Above the two tables of a dispensing machine hangs a hood that encloses the lights and cameras; this part is its front and sides, 100 a year. Measured from the cabinet's middle, front face and floor, it is carried by two feet at x 609 to 649 and y 562 to 632 mm, standing on post tops at y 520 to 632 and z 1,622, between uprights 1,645 high whose walls are at x ±653, and it carries a light sheet at z 1,628 and a roof at z 1,700 that reaches back to y 806. The tables lie at y 70 to 370 and need light from well beyond their edges, the space below z 1,400 stays open for the operator, and the hood holds 48 kg centred at y 284 while someone may pull 200 N on its front edge.

I wrap front and sides from one 2 mm DC01 sheet, 1,302 mm wide, which leaves 2 mm to each upright. The front starts at y -105 and leans back 10 degrees. Its two corners are rolled to 45 mm outside, so an operator who straightens up meets no sharp corner. The lower edge is another matter: it hangs at face height, z 1,565 in front, and left as a square cut it could cut someone. So there and along both sides it is rounded 0.5 mm, inside and out, before painting.

The sides deepen towards the posts, down to z 1,432, then step up over the post tops. That step is the weak place, because only 78 mm of each side is left ahead of the feet. The weight, with the sheet's own 7 kg, and the pull make about 300 N m there. Two walls of 2 x 78 mm have a section modulus of 4,056 mm³, so the stress is 74 MPa before the roof helps. DC01 yields from about 140 MPa. The feet, roof and light sheet are welded in, and the whole is painted as one.

The part in CadQuery (millimetres):

```python
"""Canopy."""

import math
import cadquery as cq

RIGHT = (1, 0, 0)
HALF = 675
SKIN = 2
CORNER_R = 45
UPRIGHT_Z = 1645
CANOPY_X = 651
CANOPY_Y, CANOPY_Z, ROOF_Z, CANOPY_REAR, CANOPY_TILT = -105, 1565, 1700, 806, 10
GUSSET_Y, GUSSET_Z = 440, 1432
POST_Y = 520
POST_CAP_Y = (POST_Y, 632)
SEAT_Z = 1622
EDGE_R = 0.5  # on the lower edge, which hangs at face height

tilt = math.radians(CANOPY_TILT)
leaning = cq.Plane(origin=(0, CANOPY_Y, CANOPY_Z), xDir=RIGHT, normal=(0, math.sin(tilt), math.cos(tilt)))

sheet = (
    cq.Workplane(leaning)
    .workplane(offset=-100)
    .moveTo(-CANOPY_X, 1000)
    .lineTo(-CANOPY_X, CORNER_R)
    .tangentArcPoint((-CANOPY_X + CORNER_R, 0), relative=False)
    .lineTo(CANOPY_X - CORNER_R, 0)
    .tangentArcPoint((CANOPY_X, CORNER_R), relative=False)
    .lineTo(CANOPY_X, 1000)
    .lineTo(CANOPY_X - SKIN, 1000)
    .lineTo(CANOPY_X - SKIN, CORNER_R)
    .tangentArcPoint((CANOPY_X - CORNER_R, SKIN), relative=False)
    .lineTo(-CANOPY_X + CORNER_R, SKIN)
    .tangentArcPoint((-CANOPY_X + SKIN, CORNER_R), relative=False)
    .lineTo(-CANOPY_X + SKIN, 1000)
    .close()
    .extrude(450)
)

outline = (
    cq.Workplane("YZ")
    .polyline([
        (CANOPY_Y - 10, CANOPY_Z),
        (CANOPY_Y + 50, CANOPY_Z),
        (GUSSET_Y, GUSSET_Z),
        (POST_Y - 6, GUSSET_Z),
        (POST_Y - 6, SEAT_Z),
        (POST_CAP_Y[1], SEAT_Z),
        (POST_CAP_Y[1] + 20, UPRIGHT_Z - SKIN),
        (CANOPY_REAR, UPRIGHT_Z - SKIN),
        (CANOPY_REAR, ROOF_Z),
        (CANOPY_Y - 10, ROOF_Z),
    ])
    .close()
    .extrude(HALF, both=True)
)

# all edges up to the front's foot, but for the short ones across the sheet
result = (
    sheet.intersect(outline)
    .edges()
    .filter(lambda e: e.BoundingBox().zmax < CANOPY_Z + 0.1 and e.Length() > 1.5 * SKIN)
    .fillet(EDGE_R)
)
```
